Where straightened wire of 2 to 5 mm leaves a roller head for the spool, something must catch it when it goes slack. Running wire must not touch it. The operator lays the wire in from above.

The part sits on the end of the head's carriage, a 10 mm plate. Datum: the carriage's end face, at its underside, on the line of a 5 mm wire through the rollers.

- The wire's axis runs 25 mm up. It bends sideways round the last roller, always to the same side; 6 mm outside the end face a 5 mm wire is 2 to 5.5 mm off the line, depending on how full the spool is, and a 2 mm wire 3.4 to 7.1 mm, as its axis already runs 1.5 mm to that side in the rollers.
- The carriage has a recess in its underside: 4 mm deep, 24.1 mm wide, reaching 11.2 mm inward, with 6 mm corner radii. Two M4 threads lie in it, 5 mm from the end face and 12 mm apart.
- The deck comes within 7 mm of the carriage's underside.

A slack span of wire weighs 0.5 kg at most. 50 pieces a year.

A vee open at the top lets the operator drop the wire in and catches it when it sags. The load is only 5 N, so wear decides the material: C45 steel, milled, with the vee hardened and polished.

- **Vee.** The mouth is 31.5 mm wide. The floor lies 21 mm up, 1.5 mm below a running 5 mm wire. It is not symmetrical: on the side to which the wire bends, the flank stands steeper, at 20° from upright instead of 35°, and the floor reaches further out. So the wire also stays clear with a full spool.
- **Edges.** The root has 4 mm radii and the vee's edges 1.5 mm, so a slack wire meets no sharp corner.
- **Plate.** 40 x 42 x 6 mm, standing against the carriage's end face. A 1 mm relief above the foot clears the edge of the carriage's recess.
- **Foot.** 24 mm wide and 4 mm thick, it fills the recess flush. Two countersunk M4 screws from below add nothing to the height, and the gap to the deck stays free.

CAD program (build123d, mm):

```python
"""Exit guide. The origin lies on the plate's outer face, 6 mm outside the carriage's end face, level with its underside; x points into the carriage, and the wire bends towards -y."""

from math import cos, radians, tan
from build123d import *

CLEARANCE = {3: 3.4, 4: 4.5, 5: 5.5, 6: 6.6, 8: 9}
COUNTERSINK = {4: 8.96}  # ISO 10642
carriage_t = 10
wire_d = 5
roller_h = 20
roller_foot_h = 5
wire_h = roller_foot_h + roller_h / 2
guide_w, guide_h, guide_t, guide_root_r, guide_slope, guide_edge_r = 40, 42, 6, 4, 35, 1.5
guide_root_h = carriage_t + wire_h - wire_d / 2
guide_mouth = guide_root_r / cos(radians(guide_slope)) + (guide_h - guide_root_h - guide_root_r) * tan(radians(guide_slope))  # half of it
exit_floor, exit_slope = guide_root_h - 1.5, 20  # the exit vee's root is cut away behind the last plain roller, round which the wire turns to the coil
guide_foot_l, guide_foot_w, guide_foot_t, guide_foot_r, guide_screw, guide_pitch = 17, 24, 4, 6, 11, 12  # length and screws are measured from the plate's outer face
guide_relief_w, guide_relief_r = 4, 1
UNDER = (Align.CENTER, Align.CENTER, Align.MAX)
DOWN = Rot(180, 0, 0)


def grid(dx, dy, at=(0, 0)):
    """The corners of a rectangle; a pair if one side is 0."""
    return [(at[0] + x, at[1] + y) for x in sorted({-dx / 2, dx / 2}) for y in sorted({-dy / 2, dy / 2})]


def places(points, z=0, facing=Rot(0, 0, 0)):
    return [Pos(x, y, z) * facing for x, y in points]


def countersunk(d, depth, below=0):
    Cylinder(CLEARANCE[d] / 2, depth, align=UNDER, mode=Mode.SUBTRACT)
    Cone(d / 2, COUNTERSINK[d] / 2 + below, (COUNTERSINK[d] - d) / 2 + below, align=UNDER, mode=Mode.SUBTRACT)


def vee_corners(top, relieved):
    """The flanks of a guide's vee, from this height down to the corners that its root radius rounds."""
    far, near = tan(radians(guide_slope)), tan(radians(exit_slope if relieved else guide_slope))
    depth = guide_h - exit_floor
    root = [(depth * near - guide_mouth, exit_floor), (guide_mouth - depth * far, exit_floor)] if relieved else [(0, guide_h - guide_mouth / far)]
    return [(-guide_mouth - (top - guide_h) * near, top), *root, (guide_mouth + (top - guide_h) * far, top)]


relieved = True

with BuildPart() as p:
    with BuildSketch(Plane.YZ) as plate:
        Rectangle(guide_w, guide_h, align=(Align.CENTER, Align.MIN))
        Polygon(*vee_corners(guide_h, relieved), align=None, mode=Mode.SUBTRACT)
        fillet(plate.vertices().filter_by_position(Axis.Y, 1, guide_h - 1), guide_root_r)
    extrude(amount=guide_t)
    vee = p.edges().filter_by(lambda e: abs(e.center().Y) < guide_mouth and 1 < e.center().Z < guide_h - 1)
    fillet(vee - vee.filter_by(Axis.X), guide_edge_r)  # the wire meets no edge
    with BuildSketch() as foot:
        Rectangle(guide_foot_l, guide_foot_w, align=(Align.MIN, Align.CENTER))
        fillet(foot.vertices().group_by(Axis.X)[-1], guide_foot_r)
    extrude(amount=guide_foot_t)
    with BuildSketch(Plane.XZ):
        with Locations((guide_t - guide_relief_r, guide_foot_t)):
            RectangleRounded(guide_foot_l, guide_relief_w, guide_relief_r, align=(Align.MIN, Align.MIN))
    extrude(amount=guide_w / 2, both=True, mode=Mode.SUBTRACT)  # a rounded relief clears the carriage's edge
    with Locations(places(grid(0, guide_pitch, (guide_screw, 0)), 0, DOWN)):
        countersunk(4, guide_foot_t)

result = p.part
```
